Please design the front control panel of a transport robot. It fills an opening in the plastic cover and should follow the cover's bowed face, which falls back 9.6 mm at 135 mm from the middle.

x is from the middle, to the right as seen from outside; heights are from the floor. The opening is 270 mm wide, its top is at 128 and its upper corners have R16. Below, a bumper ends at 67.

Behind the panel two M4 spacers end in one flat plane, at (±25, 100). The panel carries, all at height 100:
- a network socket at x = −108 and a main switch at −64, both with 22 mm threads;
- push buttons with 16 mm threads at −4 and 44.

An emergency stop stands on the structure behind; its cap, 33 mm across, comes through at (95, 97) without touching. Plugging in a lead can push with 100 N. We need 400 a year.

The panel hangs on two screws near its middle, 50 mm apart, so a push on the socket bends it over the 83 mm beyond them, and between them too. In 4 mm steel it gives 0.5 mm; in 2 mm sheet it would give 3.7, and the panel's edge would visibly leave the cover.

It is laser-cut from S355 and bent. The middle stays flat to x = ±34, so the spacers seat squarely. Beyond that its back follows R528, which falls back about 9 mm at the ends, like the cover.

A gap of 1.6 mm runs round the opening, so the corners have R14.4, and the lower edge is 1 mm above the bumper.

The holes are 22.3 mm for the socket and switch and 16.2 for the buttons, each square to the sheet where it stands. The stop button gets a 50 mm hole, 8 mm clear all round its cap, so a knock on the panel can't press it.

The model, in build123d:

```python
"""Control panel."""

import math
from build123d import *

HEIGHT = 300
PANEL_Y = 135
PANEL_TOP = 128
PANEL_CORNER_R = 16
PANEL_T = 4
PANEL_FLAT = 34
PANEL_R = 528
PANEL_GAP = 1.6
CONTROL_Z, SOCKET_Y, KEY_Y, BUTTON_YS, PANEL_SCREW_Y, STOP_Y, STOP_WELL = 100, -108, -64, (-4, 44), 25, 95, 50
BUMPER_TOP = 67
CLEAR = {3: 3.4, 4: 4.5, 5: 5.5, 6: 6.6, 8: 9, 10: 11, 12: 13.5}
UNDER = (Align.CENTER, Align.CENTER, Align.MAX)
SIDES = (1, -1)  # right, left, as seen from outside


def on_panel(y, out=0.0):
    """A place on a panel at the controls' height, square to its bowed face; out is measured from its back."""
    if abs(y) <= PANEL_FLAT:
        return Pos(y, CONTROL_Z, out)
    angle = math.degrees(math.asin((y - math.copysign(PANEL_FLAT, y)) / PANEL_R))
    return Pos(math.copysign(PANEL_FLAT, y), CONTROL_Z, -PANEL_R) * Rot(0, angle, 0) * Pos(0, 0, PANEL_R + out)


def outline(points, plane=Plane.XY):
    """A closed outline through (x, y) or (x, y, corner radius)."""
    turning = sum(a[0] * b[1] - b[0] * a[1] for a, b in zip(points, [*points[1:], points[0]]))
    with BuildSketch() as s:
        Polygon(*[p[:2] for p in points[:: 1 if turning > 0 else -1]], align=None)
        for r in sorted({p[2] for p in points if len(p) > 2}):
            fillet([v for v in s.vertices() if any(p[2:] == (r,) and math.dist(p[:2], (v.X, v.Y)) < 1e-6 for p in points)], r)
    return plane * s.sketch


def holes(places, d, depth=None):
    """Holes along -z of each place; without a depth, right through."""
    with Locations(*places):
        if depth:
            Cylinder(d / 2, depth, align=UNDER, mode=Mode.SUBTRACT)
        else:
            Hole(d / 2)


PANEL_END = PANEL_FLAT + (PANEL_Y - PANEL_GAP - PANEL_FLAT) * PANEL_R / (PANEL_R + PANEL_T)  # on its back


def panel_blank():
    """A panel that follows the body's bowed end, with its ends square to the sheet: x across, y up, z outward."""
    foot, top, r = BUMPER_TOP + 1, PANEL_TOP - PANEL_GAP, PANEL_CORNER_R - PANEL_GAP
    ends = [on_panel(s * PANEL_END) * Pos(0, -CONTROL_Z) * outline([(0, 0), (0, top, r), (-2 * s * r, top), (-2 * s * r, HEIGHT), (s * r, HEIGHT), (s * r, 0)]) for s in SIDES]
    with BuildPart() as p:
        with BuildSketch(Plane.XZ.offset(-foot)):
            with Locations((0, -PANEL_R)):
                for bow, mode in ((PANEL_R + PANEL_T, Mode.ADD), (PANEL_R, Mode.SUBTRACT)):
                    SlotCenterToCenter(2 * PANEL_FLAT, 2 * bow, mode=mode)
            Rectangle(2 * PANEL_Y, PANEL_Y, mode=Mode.INTERSECT)
        extrude(amount=foot - top)
        for end in ends:
            extrude(end, amount=3 * PANEL_T, both=True, mode=Mode.SUBTRACT)
    return p.part


PANEL_HOLES = [(PANEL_SCREW_Y, CLEAR[4]), (-PANEL_SCREW_Y, CLEAR[4]), (STOP_Y, STOP_WELL)]
BUTTON_HOLES = [(y, 16.2) for y in BUTTON_YS]
CONTROL_HOLES = [(SOCKET_Y, 22.3), (KEY_Y, 22.3), *BUTTON_HOLES]  # IEC 60947-5-1 cut-outs
WELL_DROP = 3  # the stop button's well sits midway up the panel


def panel_hole(y, d):
    return Pos(0, -WELL_DROP * (d == STOP_WELL)) * on_panel(y, 2 * PANEL_T)


with BuildPart() as p:
    add(panel_blank())
    for y, d in PANEL_HOLES + CONTROL_HOLES:
        holes([panel_hole(y, d)], d, 4 * PANEL_T)

result = p.part
```
